- Carries a rocking pressure pad inside the lid of a test socket.
- Along its axis, measured from the lid's middle: the lid's two walls run from 19 to 26 mm on each side, and the pad bears on the shaft out to 18.5 mm on each side, except at an opening from 5.8 to 10 mm. Bores are made to suit the shaft.
- The pad pushes up with 129 N for days at up to 170 °C and rocks 3° each way. The shaft itself stays still in the lid.
- It goes in from one side, through the pad, and may not stand out of the lid.
- No rust in oven air, no oil.
- 10,000 a year.

Bending sets the diameter. Each wall carries 64.5 N, and with the load spread evenly along the pad the lever is 19 − 9.6 = 9.4 mm. On a 3 mm rod that gives 64.5 x 9.4 / 2.65 = 230 MPa, well under the 400 MPa or so at which drawn 303 stainless yields. A 2 mm rod would see 770 MPa.

Ground rod comes in this size, so turning only cuts it to length and chamfers the ends by 0.3 mm, which leads the shaft into its bores. At 50 mm it sits flush with one side of the lid and ends 2 mm inside the other, with 5 mm of grip in the far wall. A straight knurl, drawn at the rod's size, holds the end that goes in last. It is rolled 5 mm long with its crests 0.11 mm proud of the rod, so that they bite 0.06 mm into a 3.1 mm bore.

The model, in build123d:

```python
"""Pad shaft, along z about its own middle, which sits 1 mm from the lid's middle toward the flush end."""

from build123d import *

PAD_SHAFT_D = 3
PAD_SHAFT_L = 50
SHAFT_CHAMFER = 0.3
d = PAD_SHAFT_D
length = PAD_SHAFT_L

with BuildPart() as rod:
    Cylinder(d / 2, length)
    chamfer(rod.edges().filter_by(GeomType.CIRCLE), SHAFT_CHAMFER)

result = rod.part
```
